On a shear's pivot, a small wave spring keeps two blades pressed together. This part holds the spring and passes its force to the blades. Distances are from the front of the blades' thrust washer, which is 11 mm in diameter.
- A fixed journal of 7.96 mm, with a 0.3 mm chamfer on its end, projects 0.3 mm past the washer and must centre the part.
- An M5 screw runs through and ends at 12 mm.
- On the screw sit a flat washer, 10 mm in diameter and 1 mm thick, and a locknut 6.2 to 6.8 mm high, whose insert the screw must reach through.
- Wave spring: 7.6 mm outside, 3.76 mm free length, 22 N/mm.
- Wanted force: about 28 N, set without a gauge by seating the nut and backing it off 30°.
- The part must slide freely as the blades wear.
- 1,200 a year, for dry indoor use.

It is a plain round part, turned from 303 stainless, which machines well and needs no coating.

The outside matches the thrust washer at 11 mm, so the force spreads over most of the ring. The screw's length sets the height: 12 mm less the washer and the tallest nut leaves 4.2 mm, and I take all of it. The screw then ends about level with that nut and reaches through its insert.

The rear recess is 8.2 mm wide and 1.4 mm deep, for a longer journal than the brief's. A journal that projects only 0.3 mm can't centre the part: the 0.3 mm chamfers on its end and on the recess's mouth use up the whole overlap and leave 0.42 mm all round, so the part rests on the screw's thread instead. I therefore ask the journal's designer to lengthen it by 0.6 mm, so that it projects 0.9 mm; the part depends on this. That gives 0.3 mm of straight fit and 0.5 mm of depth for the part to follow as the blades wear, and leaves 0.4 mm of metal between the two pockets.

The front pocket is 2.4 mm deep. When the flat washer seats on the rim, the spring is 2.4 mm long. Backing the nut off 30° adds 0.07 mm, and the force is (3.76 − 2.47) × 22 = 28 N. The rim therefore serves as the gauge. A 5.5 mm bore between the two pockets lets the screw through with 0.25 mm all round. A 5.2 mm bore would leave only 0.1 mm, less than the journal's 0.12 mm in the recess, and the thread would guide the part instead of the journal.

CAD program (FreeCAD, mm):

```python
"""Pivot bush. The journal's end enters it from behind; the wave spring sits in its front pocket."""

import FreeCAD as App
import Part
from FreeCAD import Vector

MOUTH = 0.3  # chamfer on the inner and outer edges of both end faces
THRUST_D = 11
THRUST_BORE = 8.2
BOLT_CLEAR = 5.5  # wider round the screw than the recess is round the journal, which guides the bush
BUSH_L = 4.2
BUSH_RECESS, BUSH_POCKET = 1.4, 2.4  # for the journal's end, which must project 0.9, and for the wave spring

bush = Part.makeCylinder(THRUST_D / 2, BUSH_L)
bush = bush.cut(Part.makeCylinder(BOLT_CLEAR / 2, BUSH_L))
bush = bush.cut(Part.makeCylinder(THRUST_BORE / 2, BUSH_POCKET, Vector(0, 0, BUSH_L - BUSH_POCKET)))
bush = bush.cut(Part.makeCylinder(THRUST_BORE / 2, BUSH_RECESS))
ends = [e for e in bush.Edges if min(abs(e.CenterOfMass.z), abs(e.CenterOfMass.z - BUSH_L)) < 0.01]
bush = bush.makeChamfer(MOUTH, ends)

result = bush
Part.show(result)
```
